A drone motor's shaft runs in two 6001 ball bearings (12 x 28 x 8 mm), and something must keep their inner rings apart.

Datum is the upper face of the lower bearing. The lower face of the upper bearing is 9 mm above it. The shaft between them is 12 mm in diameter. The inner rings are 17.1 mm across at their faces, and the bearings' seals, which stand still, begin at 17.3 mm. The housing's bore around this space is 25 mm. A screw at the end of the shaft clamps both inner rings and this piece together with about 1 kN. It turns with the shaft at up to 4,000 rpm, inside the motor, where it stays dry.

Per year: 1,200.

All this piece does is pass 1 kN from one inner ring to the other, so a plain ring turned from 6061 bar and parted off will do.

Its length is 9 mm, the distance between the rings. The two end faces must be parallel, because a tilted ring would be clamped askew and load the balls unevenly; both are cut square to the bore.

The bore is 12.2 mm, so it slides over the 12 mm shaft without rubbing. The outside is 16 mm, which keeps the ring on the inner race and off the outer one, which stands still. That leaves 84 mm² of section, and 1,000 / 84 = 12 MPa, little for aluminium. Steel would add mass and no benefit. In this dry place it needs no coating, whose thickness would only disturb the length.

CAD program (build123d, mm):

```python
"""Bearing spacer."""

from math import radians, tan
from build123d import *

BEARING = (12, 28, 8)
BEARING_Z = (20, 37)
UP, DOWN = (Align.CENTER, Align.CENTER, Align.MIN), (Align.CENTER, Align.CENTER, Align.MAX)
CENTRE = [(0, 0)]


def level(z, down=False):
    """A plane at that height, seen from above, or from below (its y is then -y)."""
    return Plane((0, 0, z), (1, 0, 0), (0, 0, -1 if down else 1))


def holes(plane, points, d, depth, tip=0):
    """Holes down from the plane; tip: the angle of the drill's point."""
    with Locations(plane), Locations(*points):
        Cylinder(d / 2, depth, align=DOWN, mode=Mode.SUBTRACT)
    if tip:
        with Locations(plane.offset(-depth)), Locations(*points):
            Cone(0, d / 2, d / 2 / tan(radians(tip / 2)), align=DOWN, mode=Mode.SUBTRACT)


def ring(outer, bore, height):
    with BuildPart() as piece:
        Cylinder(outer / 2, height, align=UP)
        holes(level(height), CENTRE, bore, height)
    return piece.part


LOW_SEAT = BEARING_Z[0] + BEARING[2]
BEARING_SPACER = (16, BEARING[0] + 0.2, BEARING_Z[1] - LOW_SEAT)

result = ring(*BEARING_SPACER)
```
